One end of a robot's spring balancer needs closing, and the full spring pull of up to 41 kN passes through that end to an eye. Distances run from the eye's centre: the eye's body ends at 85 mm, with a female M35 × 1.5 thread in a hole 36 mm deep, whose first 4 mm are bored clear; the can, a raw steel tube 240 mm across with a 5 mm wall, begins at 99 mm and will be welded on; the piston inside comes as near as 110 mm, and is flat outside its air holes, which lie on a 68 mm circle. For fitting and removal the piston must be pushed a few millimetres away from outside, against about 22 kN from the springs, and afterwards the can must be closed again. 150 a year.

The pull enters at the middle and leaves at the rim, so the part is a thick disc with its stud in one piece: no weld lies between eye and disc. It is turned from S235 bar, which welds readily to the tube. The stud is 34 mm long with an M35 × 1.5 thread; its core of about 33 mm carries 41 kN at 48 MPa.

The disc is 14 mm thick under the tube's end, plus an 8 mm spigot inside it, together 22 mm. A plate formula gives about 140 MPa at the middle. The spigot is 229.4 mm across, 0.6 mm smaller than the raw bore, and ends 3 mm short of the piston. Two M12 × 1.5 threads pass right through on a 170 mm circle, well outside the piston's air holes. Jack screws of class 8.8 work in them during fitting, and plugs close them in use. Each screw pushes with about 11 kN, which is 125 MPa on its 88 mm², and shears the 22 mm of thread in the disc at less than 30 MPa.

CAD program (CadQuery, mm):

```python
"""Can bottom."""

import cadquery as cq

PLUG_M = 12
ROD_END = dict(m=35, long=85, thread=36)
CAN_D = 240
CAN_WALL = 5
CAN_FROM = 99
CAN_BORE = CAN_D - 2 * CAN_WALL
CAN_FIT = CAN_BORE - 0.6  # of bottom, cap and guide ring: the can is raw tube inside, and shrinks at its welds
JACK_HOLES = [(170 / 2, 0), (-170 / 2, 0)]
STUD = ROD_END["thread"] - 2

start, end = ROD_END["long"] - STUD, CAN_FROM + 8
lead = 1

stud = (
    cq.Workplane("XY", origin=(0, 0, start))
    .circle(ROD_END["m"] / 2)
    .extrude(STUD)
    .faces("<Z")
    .chamfer(lead)
)
flange = (
    cq.Workplane("XY", origin=(0, 0, ROD_END["long"]))
    .circle(CAN_D / 2)
    .extrude(CAN_FROM - ROD_END["long"])
    .edges("%CIRCLE")
    .chamfer(lead)
)
spigot = (
    cq.Workplane("XY", origin=(0, 0, CAN_FROM))
    .circle(CAN_FIT / 2)
    .extrude(end - CAN_FROM)
    .faces(">Z")
    .chamfer(lead)
)

# jack screws
jack_screws = (
    cq.Workplane("XY", origin=(0, 0, start))
    .pushPoints(JACK_HOLES)
    .circle(PLUG_M / 2)
    .extrude(end - start + 1)
)

bottom = flange.union(stud).union(spigot).cut(jack_screws)

result = bottom
```
